On a paddy raft, each of two underwater screws is belt-driven from a motor 96 mm above it, and this case joins the two; 1000 a year. In mm from the screw's axis at the case's rear joint face, forward and up positive, it holds two 6001 bearings (28 x 8) from 3.5 to 19.5 and two 26 x 7 seals from 22.5 to 36.5 round a 15 sleeve; the rotor's skirt, 39 inside, starts at 32 and its end wall at 40. The motor unit has a 22 pilot and four M3 on a 28 circle, and must shift 1 up or down. The case seats at 6 forward on a box with a 39 opening, a 42 x 2 O-ring let into its face round that, and four M4 at radius 28.5, at −20, 50, 130 and 200° about the motor. A watertight cover takes M3 at (0, −25), (±25, 36) and (±26, 103). Mud, 230 N of belt pull and a 100 N forward knock at the screw act on it.

Bearings and seals need accurate bores in a stiff, watertight body, so I cast it in A356 in a permanent mould, mill both sides and paint it. The bearing and seal seats are bored in one set-up, which keeps them in line.

The bearings sit between a shoulder and a circlip groove and so take thrust both ways. The nose ends at 39 mm, 1 mm short of the rotor, and its tapered outside passes into the skirt as a labyrinth. Its last 2.5 mm closes to a 16 mm bore, 0.5 mm off the sleeve.

The web is 5 mm thick and 36 mm wide. The 100 N knock bends it with 6.4 N m below the motor seat, about 48 MPa with the seal groove taken off.

A 38.6 mm spigot centres the case in the box. Slots for the pilot and motor screws give the 1 mm of travel that tensions the belt. The cover's O-ring groove runs inside all five screws, so they need no seals.

The model, in build123d:

```python
"""Gear case."""

import math
from build123d import *

SIDES = (1, -1)  # left, right; or above, below
CORNERS = [(1, 1), (-1, 1), (-1, -1), (1, -1)]
UP = (Align.CENTER, Align.CENTER, Align.MIN)
DRAFT = 1
CHAMFER = 0.5
M4_CLEAR = 4.5
CASE_T = 6
CASE_WEB_T = 5
CASE_DRAFT = 2
CASE_W = 36  # the flanges stand out beside the cover's dome, to take an O-ring
BELT_PITCH = 3
BELT_TEETH = 84
PULLEY_TEETH = 20
CENTRES = (BELT_TEETH - PULLEY_TEETH) * BELT_PITCH / 2
CASE_HEAD_D, CASE_FOOT_D, CASE_STEP, NOSE_D, NOSE_L, NOSE_BORE = 51, 44, 64, 37, 39, 16
SPIGOT_D, SPIGOT_FACE, POCKET_W, POCKET_DEPTH, TENSION = 38.6, 8, 35, 3.5, 1  # the motor slides by TENSION each way
PILOT_SLOT_W, BOLT_SLOT_W, SEAL_CHAMFER = 22.1, 3.2, 0.3
CASE_BOLT_R, CASE_BOLT_ANGLES, CASE_EAR_D = 28.5, (-20, 50, 130, 200), 11
COVER_EAR_D, COVER_EAR_DROP, COVER_EAR_R, COVER_EAR_ANGLES = 9, 25, 27, (15, 165)  # one ear under the foot, two beside the head
WAIST_EAR_X, WAIST_EAR_Y = 25, 36  # and two at the waist, under the level of the deck
TRACK_HEAD_D, TRACK_FOOT_D, TRACK_W, TRACK_BLEND = 42.6, 35, 30, 8  # the line on which the cover's O-ring lies
COVER_GROOVE_W = 2.7
COVER_GROOVE_DEPTH = 1.5
BEARING_D = 28
BEARING_W = 8
BEARING_AT = 3.5
BORE_GROOVE_D = 29.4
BORE_GROOVE_W = 1.3
SEAL_D = 26
SEAL_W = 7
SEAL_AT = 22.5
MOTOR_PCD = 28
SHOULDER_AT = BEARING_AT + 2 * BEARING_W
CASE_BOLTS = [(CASE_BOLT_R * math.cos(math.radians(a)), CASE_BOLT_R * math.sin(math.radians(a))) for a in CASE_BOLT_ANGLES]
COVER_EARS = [(0, -COVER_EAR_DROP)] + [(COVER_EAR_R * math.cos(math.radians(a)), CENTRES + COVER_EAR_R * math.sin(math.radians(a))) for a in COVER_EAR_ANGLES]
COVER_SCREWS = COVER_EARS + [(s * WAIST_EAR_X, WAIST_EAR_Y) for s in SIDES]
MOTOR_BOLTS = [(s * MOTOR_PCD / 2, 0) for s in SIDES] + [(0, s * MOTOR_PCD / 2) for s in SIDES]  # clear of the belt's runs


def tan(degrees):
    return math.tan(math.radians(degrees))


def rounded_polygon(corners):
    """A face through corners (x, y, radius)."""
    with BuildSketch(mode=Mode.PRIVATE) as outline:
        Polygon(*[c[:2] for c in corners], align=None)
        for x, y, radius in corners:
            if radius:
                fillet(outline.vertices().sort_by_distance((x, y, 0))[0], radius)
    face = outline.sketch_local.face()
    return face if face.normal_at().Z > 0 else -face


def rounded_rectangle(length, width, radius):
    return rounded_polygon([(i * length / 2, k * width / 2, radius) for i, k in CORNERS])


def grown(face, by):
    return Face(face.outer_wire().offset_2d(by)) if by else face


def tapered(face, z0, z1, draft=DRAFT):
    """The face carried from z0 to z1, narrowing by the draft."""
    face = Pos(0, 0, z0) * face
    return Solid.extrude_taper(face if (face.normal_at().Z > 0) == (z1 > z0) else -face, (0, 0, z1 - z0), draft)


def turned(profile):
    """A solid of revolution about z from points (radius, z)."""
    with BuildPart(mode=Mode.PRIVATE) as solid:
        with BuildSketch(Plane.XZ):
            Polygon(*profile, align=None)
        revolve(axis=Axis.Z)
    return solid.part


def blended(sketch, radius):
    """The sketch with its inside corners rounded."""
    return Face(sketch.face().outer_wire().offset_2d(radius).offset_2d(-radius)).clean()


def dumbbell(head_d, foot_d, waist, blend, ears=()):
    """A head round the motor, a foot round the screw's axis, the strip between, and ears as (diameter, places); with these, also the two at the waist."""
    with BuildSketch(mode=Mode.PRIVATE) as outline:
        Circle(foot_d / 2)
        Rectangle(waist, CENTRES, align=(Align.CENTER, Align.MIN))
        with Locations((0, CENTRES)):
            Circle(head_d / 2)
        for d, places in ears:
            with Locations(*places):
                Circle(d / 2)
        if ears:
            with Locations((0, WAIST_EAR_Y)):
                SlotCenterToCenter(2 * WAIST_EAR_X, COVER_EAR_D)
    return blended(outline.sketch_local, blend)


def seal_track(out=0):
    """The face inside the line of the cover's O-ring, moved outward by out."""
    return dumbbell(TRACK_HEAD_D + 2 * out, TRACK_FOOT_D + 2 * out, TRACK_W + 2 * out, TRACK_BLEND - out)


def case_casting(stock=0):
    """The gear case's outer shape; with stock, as it leaves the die."""
    outline = dumbbell(CASE_HEAD_D, CASE_FOOT_D, CASE_W, 3, [(CASE_EAR_D, [(x, CENTRES + y) for x, y in CASE_BOLTS]), (COVER_EAR_D, COVER_EARS)])
    root = NOSE_D / 2
    with BuildPart(mode=Mode.PRIVATE) as casting:
        add(tapered(grown(outline, stock * tan(CASE_DRAFT)), -stock, SPIGOT_FACE + stock if stock else CASE_T, CASE_DRAFT))
        add(tapered(rounded_rectangle(3 * CASE_W, 2 * CASE_STEP, 0), CASE_WEB_T, 2 * SPIGOT_FACE, -30), mode=Mode.SUBTRACT)
        nose = rounded_polygon([(0, CASE_WEB_T - 1, 0), (root + 3, CASE_WEB_T - 1, 0), (root + 3, CASE_WEB_T, 0), (root, CASE_WEB_T, 2.5), (root - (NOSE_L - CASE_WEB_T) * tan(CASE_DRAFT), NOSE_L, 1), (0, NOSE_L, 0)])
        revolve(Plane.XZ * nose, axis=Axis.Z)
    return casting.part


r, groove, floor = BEARING_D / 2, BEARING_AT - BORE_GROOVE_W, SEAL_AT + 2 * SEAL_W
bore = turned([(0, 0), (r + CHAMFER, 0), (r, CHAMFER), (r, groove), (BORE_GROOVE_D / 2, groove), (BORE_GROOVE_D / 2, BEARING_AT), (r, BEARING_AT), (r, SHOULDER_AT), (SEAL_D / 2 + SEAL_CHAMFER, SHOULDER_AT),
               (SEAL_D / 2, SHOULDER_AT + SEAL_CHAMFER), (SEAL_D / 2, floor), (NOSE_BORE / 2, floor), (NOSE_BORE / 2, NOSE_L), (0, NOSE_L)])
casting, ring_groove = case_casting(), seal_track(COVER_GROOVE_W / 2) - seal_track(-COVER_GROOVE_W / 2)
with BuildPart() as case:
    add(casting)
    add(bore, mode=Mode.SUBTRACT)
    extrude(ring_groove, amount=COVER_GROOVE_DEPTH, dir=(0, 0, 1), mode=Mode.SUBTRACT)
    with BuildSketch():  # room for the heads of the motor's screws
        with Locations((0, CENTRES)):
            SlotCenterToCenter(2 * TENSION, POCKET_W, rotation=90)
    extrude(amount=POCKET_DEPTH, mode=Mode.SUBTRACT)
    with Locations((0, CENTRES)):
        add(turned([(0, CASE_T), (SPIGOT_D / 2, CASE_T), (SPIGOT_D / 2, SPIGOT_FACE - CHAMFER), (SPIGOT_D / 2 - CHAMFER, SPIGOT_FACE), (0, SPIGOT_FACE)]))
        with Locations(*CASE_BOLTS):
            Cylinder(M4_CLEAR / 2, CASE_T, align=UP, mode=Mode.SUBTRACT)
    with BuildSketch():  # slots along which the motor moves to tension the belt
        with Locations((0, CENTRES)):
            SlotCenterToCenter(2 * TENSION, PILOT_SLOT_W, rotation=90)
            SlotCenterToCenter(MOTOR_PCD + 2 * TENSION, BOLT_SLOT_W, rotation=90)
            with Locations(*MOTOR_BOLTS[:2]):
                SlotCenterToCenter(2 * TENSION, BOLT_SLOT_W, rotation=90)
    extrude(amount=SPIGOT_FACE, mode=Mode.SUBTRACT)
    with Locations(*COVER_SCREWS):
        Cylinder(1.5, CASE_T, align=UP, mode=Mode.SUBTRACT)

result = case.part
```
